Drive the first wheel of a servo's gear train from a tiny brushed motor. All heights are from the motor's front face. The motor's 1.0 mm round shaft ends at 2.2 mm, and a fixed nose round it ends at 0.7 mm. The wheel is acetal, with 40 teeth of module 0.3, 20 degree pressure angle and a profile shift of -0.5, and measures 12.48 mm across its tips and 11.13 mm across its roots; it lies 7.13 mm away, from 1.05 to 1.95 mm high. The step should be about 5.7:1. A fixed roof sits at 2.45 mm, and the room round the shaft is 3.87 mm across. The motor stalls at 4.5 mN m and runs free at 35,000 rpm, in grease. We need 100,000 a year.

A ratio of 5.7 against 40 teeth means 7 teeth. With so few, the root comes close to the bore. I shift the profile out by 0.45 module, which gives a root diameter of 1.62 mm and leaves 0.32 mm of metal round the shaft. Unshifted it would be 1.35 mm, with only 0.18 mm.

The part is brass C360, turned and drilled from rod, reamed and hobbed. Brass cuts cleanly at this size and runs well against acetal.

The bore is 0.985 mm, a press fit on the plain 1.0 mm shaft. Stall needs 4.5 / 0.5 = 9 N of friction, or about 20 MPa of grip over 1.4 mm of length at a friction of 0.1.

At 1.4 mm long, the pinion clears the nose by 0.05 mm and overlaps the wheel by at least 0.2 mm on both sides. Its 2.9 mm tips clear the room's wall.

CAD program (build123d, mm):

```python
"""Motor pinion. z = 0 is its lower end, 0.75 mm above the motor's front face."""

from math import acos, cos, degrees, hypot, pi, radians, sin, sqrt, tan
from build123d import *

PRESSURE_ANGLE, THINNING = 20, 0.02
MOTOR_PINION = (0.3, 7, 0.45, 0.9, 1.25)
PINION_L = 1.4
PINION_BORE = 0.985


def level(z):
    return Plane.XY.offset(z)


def tip_radius(gear):
    module, count, shift, addendum, _ = gear
    return module * (count / 2 + shift + addendum)


def teeth(z, gear, tooth_at=None, gap_at=None):
    """Involute teeth with fully rounded roots; a tooth or a gap faces the angle given."""
    module, count, shift, _, dedendum = gear
    pressure, step = radians(PRESSURE_ANGLE), 360 / count
    base, tip, root = module * count / 2 * cos(pressure), tip_radius(gear), module * (count / 2 + shift - dedendum)
    involute = lambda angle: tan(angle) - angle
    half = lambda r: degrees((pi / 2 + 2 * shift * tan(pressure) - THINNING) / count + involute(pressure) - involute(acos(min(base / r, 1))))
    point = lambda r, angle: (r * cos(radians(angle)), r * sin(radians(angle)))
    heel = root + 0.4 * module
    if heel > base:  # on a wheel, the root's round is tangent to both flanks
        blend = 0
        for _ in range(10):
            blend = base * radians(step / 2 - half(root + blend))
        heel = hypot(base, sqrt((root + blend) ** 2 - base**2) - blend)
    foot = max(base, heel)
    radii = [foot + (tip - foot) * share for share in (0, 0.15, 0.4, 0.7, 1)]
    first = tooth_at if gap_at is None else gap_at + step / 2
    with BuildSketch(level(z)) as outline:
        with BuildLine():
            for mid in (first + k * step for k in range(count)):
                Spline([point(r, mid - half(r)) for r in radii])
                Line(point(tip, mid - half(tip)), point(tip, mid + half(tip)))
                Spline([point(r, mid + half(r)) for r in reversed(radii)])
                ThreePointArc(point(heel, mid + half(foot)), point(root, mid + step / 2), point(heel, mid + step - half(foot)))
                if heel < foot:
                    Line(point(heel, mid - half(foot)), point(foot, mid - half(foot)))
                    Line(point(foot, mid + half(foot)), point(heel, mid + half(foot)))
        make_face()
    return outline.sketch


with BuildPart() as pinion:
    extrude(teeth(0, MOTOR_PINION, gap_at=0), PINION_L)
    Hole(PINION_BORE / 2)

result = pinion.part
```
